- A lidar looks out through a slot round the front of a robot's base. This part closes the slot below and behind, so that hands and dirt stay out of the electrics. One per robot, 300 a year.
- Datum: the floor midway between the drive wheels; x ahead, z up.
- Skirt: its opening runs from x = 128 forward, z = 236 to 276. Its inner face lies at x = 248.5 and y = ±248.5, with front corners cut at 45 degrees, 99.1 along x and along y. It is drawn off forward while this part stays.
- Slot roof: underside at z = 276, leaves with the skirt.
- Lidar: diameter 70, upright at x = 205; its window spans z = 245 to 258.
- Support: two flat lugs at z = 234.5, each with an M6 thread below it, at x = 215, y = ±53.
- Load: a resting hand. Edges can be touched.

Floor and back wall are one sheet with a single bend, so there is no joint at the rear of the slot. DC01, 1.5 thick, fills the height from the lugs at 234.5 to the skirt's edge at 236, and the floor ends flush with it.

The skirt has to slide off round this part. The outline therefore stays 1 mm inside the skirt, and the wall is 39 high, 1 mm short of the roof.

The wall's face at x = 128 lies 77 behind the lidar's axis. At the flanks the view thus reaches atan(77 / 247) = 17 degrees behind square on each side, about 214 degrees in all.

A 74 hole clears the lidar by 2. Two 6.6 holes take the M6 screws. The edges are brushed round while the blank is flat, then it is folded and powder coated.

The part in OpenSCAD (millimetres):

```openscad
// Slot floor. Floor and back wall of the lidar slot; the skirt draws off round it. x and y are the brief's; z = 0 is the upper face of the slot's floor, 236 above the brief's datum.

$fn = 96;

HALF = 250;
FRONT_CHAMFER = 100;
REAR_CHAMFER = 50;
SKIRT_T = 1.5;
BEND_R = 2;
CLEAR_M6 = 6.6;  // ISO 273 clearance hole
SLOT_X = 128;
SLOT_H = 40;
LIDAR_X = 205;
LIDAR_D = 70;
LIDAR_PILLARS = [[215, -53], [215, 53]];
SLOT_GAP = 1;

// The eight corners of the body, from the rear end of the right flank forward and round.
module plan(grow = 0) {
    h = HALF + grow;
    front = FRONT_CHAMFER + grow * (2 - sqrt(2));
    rear = REAR_CHAMFER + grow * (2 - sqrt(2));
    polygon([
        [rear - h, -h], [h - front, -h], [h, front - h], [h, h - front],
        [h - front, h], [rear - h, h], [-h, h - rear], [-h, rear - h]
    ]);
}

module disc(d, low, high, at = [[0, 0]]) {
    for (p = at)
        translate([p[0], p[1], low])
            cylinder(d = d, h = high - low);
}

function arc(centre, r, start, end, steps = 24) =
    [for (i = [0:steps])
        let (a = start + (end - start) * i / steps)
        centre + r * [cos(a), sin(a)]];

// The sheet's section, floor and back wall, bent with the inside radius r.
module folded(t, r = BEND_R) {
    centre = [SLOT_X + r, r];
    top = SLOT_H - SLOT_GAP;
    polygon(concat(
        [[HALF, 0]],
        arc(centre, r, 270, 180),
        [[SLOT_X, top], [SLOT_X - t, top]],
        arc(centre, r + t, 180, 270),
        [[HALF, -t]]
    ));
}

difference() {
    intersection() {
        rotate([90, 0, 0])
            linear_extrude(height = 2 * HALF, center = true)
                folded(SKIRT_T);
        linear_extrude(height = 4 * SLOT_H, center = true)
            plan(-SKIRT_T - SLOT_GAP);
    }
    disc(LIDAR_D + 4, -5, 5, [[LIDAR_X, 0]]);
    disc(CLEAR_M6, -5, 5, LIDAR_PILLARS);
}
```
